Design the gear that drives the hollow reducer in the base joint of a robot arm. Levels are from the end face of the reducer's input shaft, up positive.

- Input shaft: 76 mm outside, 49 mm bore, six M5 threads on a 63 mm circle in its end face.
- Driving pinion: module 1.5, 24 teeth, 20°, axis 84.75 mm away, teeth from +6 to +23. Peak torque 9.6 N m at the pinion, about 3,000 rpm.
- A thin bearing, 80 x 100 x 10, stands on a spigot of the gear housing at +11 to +21. It is there to take the tooth force, so that the input shaft isn't tilted.
- A fixed 45 mm tube passes through the middle.
- Room: 170 mm across, from −6 to +24. Runs in grease.
- Low play: the arm repeats to ±0.5 mm at 1.5 m.
- 400 a year.

Centre distance and pinion fix the teeth: 2 x 84.75 / 1.5 − 24 = 89. That is a prime number, so wear spreads over all tooth pairs.

The peak force is 9.6 / 0.018 = 533 N. Teeth 15 mm wide carry it easily. 16MnCr5, hobbed, case-hardened and ground, is chosen for wear and low play.

- **Bearing inside the teeth:** the outer ring sits in a 99.97 mm seat from +11 to +21, and the teeth run from +6 to +21. The force passes almost straight into the bearing. Some 15 mm of steel remains between seat and tooth roots.
- **Register:** a 76 mm recess, 3 mm deep, slips over the end of the input shaft and centres the gear.
- **Web:** 5 mm thick with six 5.5 mm holes. The screw heads lie in a 74 mm recess under the bearing.
- **Bore:** 49 mm, 2 mm clear of the fixed tube all round.

The part in build123d (millimetres):

```python
"""J1 centre gear."""

import math
from dataclasses import dataclass
from build123d import *

PITCH = {3: 0.5, 4: 0.7, 5: 0.8, 6: 1, 8: 1.25, 10: 1.5, 12: 1.75, 16: 2}
CLEARANCE = {3: 3.4, 4: 4.5, 5: 5.5, 6: 6.6, 8: 9, 10: 11, 12: 14, 16: 18}
DRILL_POINT = 140
PLANE = {"X": Plane.YZ, "Y": Plane.XZ, "Z": Plane.XY}


def sign(side):
    return 1 if side[0] == "+" else -1


def spot(side, level, a=0, b=0):
    return {"X": (level, a, b), "Y": (a, level, b), "Z": (a, b, level)}[side[-1]]


def polar(r, angle, centre=(0, 0)):
    return (centre[0] + r * math.cos(math.radians(angle)), centre[1] + r * math.sin(math.radians(angle)))


def ring(pcd, count, start=0, centre=(0, 0)):
    return [polar(pcd / 2, start + 360 * k / count, centre) for k in range(count)]


def polygon(*points):
    """Corners (a, b), or (a, b, radius) where they are rounded."""
    with BuildSketch() as sketch:
        with BuildLine():
            Polyline(*[p[:2] for p in points], close=True)
        make_face()
        for a, b, r in (p for p in points if len(p) > 2 and p[2]):
            fillet(sketch.vertices().sort_by_distance((a, b, 0))[0], r)
    return sketch.sketch


def oblong(a0, b0, a1, b1, r=0):
    return polygon((a0, b0, r), (a1, b0, r), (a1, b1, r), (a0, b1, r))


def prism(outline, axis, start, end, draft=0, edge=0):
    """The outline, laid at the level start and run to end. It leans in by draft, and edge rounds its far end."""
    way = Vector(spot(axis, math.copysign(1, end - start)))
    face = (PLANE[axis].location * outline.face()).moved(Pos(spot(axis, start)))
    with BuildPart() as body:
        extrude(face if face.normal_at().dot(way) > 0 else -face, abs(end - start), dir=way, taper=draft)
        if edge:
            fillet(max(body.faces(), key=lambda f: f.center().dot(way)).edges(), edge)
    return body.part


def spun(axis, profile, centre=(0, 0)):
    """A round body from its half section: points (radius, level) or (radius, level, corner radius)."""
    origin = spot(axis, 0, *centre)
    radial = Vector((0, 0, -1) if axis != "Z" else (0, 1, 0))
    section = Plane(origin, x_dir=radial, z_dir=radial.cross(Vector(spot(axis, 1)))).location * polygon(*profile).face()
    with BuildPart() as body:
        revolve(section, Axis(origin, spot(axis, 1)))
    return body.part


@dataclass
class Holes:
    """Holes from the level top, depth deep: "drill", "sink" (flat floor), "ream" or "tap" (d is the thread)."""
    name: str
    side: str
    top: float
    at: list
    d: float
    depth: float
    kind: str = "drill"
    through: bool = False
    fine: float = 0
    tip: float = DRILL_POINT

    @property
    def pitch(self):
        return self.fine or PITCH[self.d]

    @property
    def drill_d(self):
        return round((self.d - self.pitch) * 10 + 0.01) / 10 if self.kind == "tap" else self.d - 0.2 if self.kind == "ream" else self.d

    @property
    def full_depth(self):
        """How deep the last tool cuts its full size."""
        return self.depth + self.through * (2.2 * self.pitch if self.kind == "tap" else 1)

    @property
    def drill_depth(self):
        return self.full_depth + (2 * self.pitch if self.kind == "tap" else 0.5 if self.kind == "ream" else 0)

    @property
    def point(self):
        return 0 if self.kind == "sink" else self.drill_d / 2 / math.tan(math.radians(self.tip / 2))

    def cutters(self):
        section = [(0, 0), (self.d / 2, 0), (self.d / 2, self.full_depth), (self.drill_d / 2, self.full_depth), (self.drill_d / 2, self.drill_depth), (0, self.drill_depth + self.point)]
        section = [(r, self.top - sign(self.side) * h) for r, h in dict.fromkeys(section)]
        hole = spun(self.side[1], section)
        return [hole.moved(Pos(spot(self.side, 0, *p))) for p in self.at]


def machine(features):
    """Cuts the features from the part that is being built."""
    for feature in features:
        add(feature.cutters(), mode=Mode.SUBTRACT)


def screw_holes(name, side, top, at, thread, depth):
    return Holes(name, side, top, at, CLEARANCE[thread], depth, through=True)


@dataclass
class Round:
    """A turned piece along z from start. Outside and inside are steps (diameter, level at which it ends, and the radius at the next shoulder's foot); edges are chamfered."""
    start: float
    outside: list
    inside: list = ()
    edge: float = 0.3

    @property
    def end(self):
        return self.outside[-1][1]

    def line(self, inner=False):
        """The outside or the inside as points (radius, level), from the first end face to the last."""
        steps, out, c = self.inside if inner else self.outside, -1 if inner else 1, self.edge
        points, z = [], self.start
        for k, (d, to, *foot) in enumerate(steps):
            r = d / 2
            before = k == 0 or out * (d - steps[k - 1][0]) > 2 * c
            after = k == len(steps) - 1 or out * (d - steps[k + 1][0]) > 2 * c
            points += [(r - out * c, z), (r, z + c)] if before and d else [(r, z)]
            points += [(r, to - c), (r - out * c, to)] if after and d else [(r, to, *foot)]
            z = to
        return points

    def solid(self):
        inner = self.line(True) if self.inside else [(0, self.start), (0, self.end)]
        return spun("Z", self.line() + inner[::-1])


@dataclass
class Reducer:
    """A reducer with its own output bearing. Its output face is z = 0 and looks up; flange gives the depths of the flange's two faces."""
    name: str
    ratio: float
    body: float
    length: float
    flange_d: float
    flange: tuple
    case_screws: tuple  # bolt circle, count, thread
    output: float
    output_length: float
    output_screws: tuple
    bore: float
    grams: tuple  # case, output, input
    proud: float = 3
    clock: float = 0.5  # of the first case screw, in pitches

    def case_holes(self, centre=(0, 0)):
        pcd, count, _ = self.case_screws
        return ring(pcd, count, self.clock * 360 / count, centre)

    def output_holes(self, centre=(0, 0)):
        return ring(*self.output_screws[:2], 90, centre)


J1_REDUCER = Reducer("cycloidal reducer, hollow, size 50, 32.54 to 1, 490 N m", 32.54, 182, 66, 222, (30, 52), (208, 8, 10), 160, 66, (120, 9, 10), 77, (5600, 7900, 900), 5, 0)
J1_OUTPUT_Z = 130
J1_MODULE, J1_TEETH = 1.5, (24, 89)
CENTRE_BEARING, CENTRE_BEARING_Z = (80, 100, 10), 213  # lies inside the centre gear's teeth, on a spigot under the gear room's roof
BACKLASH = 0.05
KEY_DEPTH = {6: (3.5, 2.8), 5: (3, 2.3), 3: (1.8, 1.4)}  # DIN 6885: in the shaft, in the hub


@dataclass
class Spur:
    blank: Round
    module: float
    teeth: int
    face: tuple
    key: int = 0
    cuts: tuple = ()
    seats: tuple = (0,)  # the steps of the inside that are ground

    @property
    def keyway_to(self):
        return self.blank.inside[0][0] / 2 + KEY_DEPTH[self.key][1]


def tip_d(module, teeth):
    return module * (teeth + 2)


J1_INPUT_Z = J1_OUTPUT_Z + J1_REDUCER.length + 6
J1_INPUT = (76, 49, 63, 5)
CENTRE_WEB, CENTRE_SEAT = 5, CENTRE_BEARING_Z - J1_INPUT_Z  # levels of the screws' heads and of the bearing
CENTRE_GEAR = Spur(Round(-3, [(86, 6), (tip_d(J1_MODULE, J1_TEETH[1]), 21)], [(J1_INPUT[0], 0), (J1_INPUT[1], CENTRE_WEB), (74, CENTRE_SEAT - 1), (95, CENTRE_SEAT), (CENTRE_BEARING[1] - 0.03, 21)], 0.5),
                   J1_MODULE, J1_TEETH[1], (6, 21), cuts=[screw_holes("Screws", "+Z", CENTRE_WEB, ring(J1_INPUT[2], 6), 5, CENTRE_WEB)], seats=(0, 4))


def involute_teeth(module, teeth):
    """The outline of a 20 degree spur gear, with a tooth on x."""
    pitch, pressure = module * teeth / 2, math.radians(20)
    base, root, tip = pitch * math.cos(pressure), pitch - 1.25 * module, pitch + module
    involute = lambda a: math.tan(a) - a
    half = lambda r: math.degrees((math.pi * module / 2 - BACKLASH) / (2 * pitch) + involute(pressure) - involute(math.acos(min(base / r, 1))))
    foot = max(root + 0.3 * module, base)
    flank = [foot, (foot + tip) / 2, tip]
    gap = 180 / teeth
    land = max(gap - half(foot) - math.degrees(0.3 * module / root), 0.15 * gap)
    edges = []
    for k in range(teeth):
        a = 2 * gap * k
        rise, fall = [polar(r, a - half(r)) for r in flank], [polar(r, a + half(r)) for r in flank[::-1]]
        floor = [polar(root, a + gap - land), polar(root, a + gap + land)]
        edges += [Edge.make_three_point_arc(*rise), Edge.make_three_point_arc(rise[-1], polar(tip, a), fall[0]), Edge.make_three_point_arc(*fall),
                  Edge.make_line(fall[-1], floor[0]), Edge.make_line(*floor), Edge.make_line(floor[1], polar(foot, a + 2 * gap - half(foot)))]
    return Wire(edges)


spur = CENTRE_GEAR

with BuildPart() as gear:
    add(spur.blank.solid())
    gaps = Face(Wire.make_circle(spur.module * (spur.teeth / 2 + 2)), [involute_teeth(spur.module, spur.teeth).scale(1.0001)])
    extrude(gaps.moved(Pos(0, 0, spur.face[0])), spur.face[1] - spur.face[0], dir=(0, 0, 1), mode=Mode.SUBTRACT)
    if spur.key:
        add(prism(oblong(0, -spur.key / 2, spur.keyway_to, spur.key / 2), "Z", spur.blank.start, spur.blank.end), mode=Mode.SUBTRACT)
    machine(spur.cuts)

result = gear.part
```
